A drip pan hangs under the floor of a countertop steamer and slides out to the front. Please design the part that carries each of its long edges.

Take the pan's centre line as x = 0 and the floor's underside as z = 0. The pan's side wall has its outer face at x = 120. A flange runs outward from its top to x = 130, with its underside at z = -10. The pan's front plate spans to x = 130 and must come to rest against the front end of your part, 61 mm behind the machine's front. The pan is 342 mm long.

Full of water it weighs about 26 N, shared by both sides. The cook pushes it in without seeing the edges. It gets wet and is wiped. Quantity: 3,000 a year, two to a machine, the same piece left and right.

The pan's flange needs a shelf 10 mm below the floor, open toward the pan. A Z section does that with two bends: a 15 mm flange spot welded to the floor, a web, and a shelf turned inward. It is 1 mm 304, laser cut and folded, and 300 mm long.

The shelf's top is at z = -10. It starts at x = 121, 1 mm clear of the pan's wall, and the web's inner face is at x = 131, 1 mm clear of the flange. The pan therefore rests on 9 mm of each shelf and cannot drop between them.

Because the cook works blind, the shelf's inner edge is cut back 5 mm over the last 25 mm, which makes a flared mouth. The 5 mm that remains at the end still meets the pan's front plate and stops it.

Both ends are flared, so the same piece turned round serves the other side.

The model, in FreeCAD:

```python
"""Pan runner."""

import FreeCAD as App
import Part
from FreeCAD import Vector

T, R = 1, 1  # stainless sheet, inside bend radius
M, B = T / 2, R + T  # to the middle of the sheet; reach of a square bend
LAP = 15
LEAD_L, LEAD_IN = 25, 7  # tapers that lead the drip pan in: length, and depth before the bend's reach B is taken off
PAN_HALF = 120
PAN_EDGE = 10
RUNNER_DROP = 11
RUNNER_L = 300


def prism(points, direction):
    return Part.Face(Part.makePolygon(points + points[:1])).extrude(direction)


def near(shape, point):
    return min(shape.Edges, key=lambda e: e.CenterOfMass.distanceToPoint(point))


x, z, edge, half = PAN_HALF + PAN_EDGE + 1 + M, M - RUNNER_DROP, PAN_HALF + 1, RUNNER_L / 2
profile = [
    (x + LAP, 0), (x - M, 0), (x - M, z + M), (edge, z + M),
    (edge, z - M), (x + M, z - M), (x + M, -T), (x + LAP, -T),
]
runner = prism([Vector(px, -half, pz) for px, pz in profile], Vector(0, RUNNER_L, 0))
runner = runner.makeFillet(R, [near(runner, Vector(x + M, 0, -T)), near(runner, Vector(x - M, 0, z + M))])
runner = runner.makeFillet(B, [near(runner, Vector(x - M, 0, 0)), near(runner, Vector(x + M, 0, z - M))])

for s in (-1, 1):  # flared mouths
    mouth = prism(
        [
            Vector(edge, s * half, z - T),
            Vector(edge + LEAD_IN - B, s * half, z - T),
            Vector(edge, s * (half - LEAD_L), z - T),
        ],
        Vector(0, 0, 2 * T),
    )
    runner = runner.cut(mouth)

result = runner
Part.show(result)
```
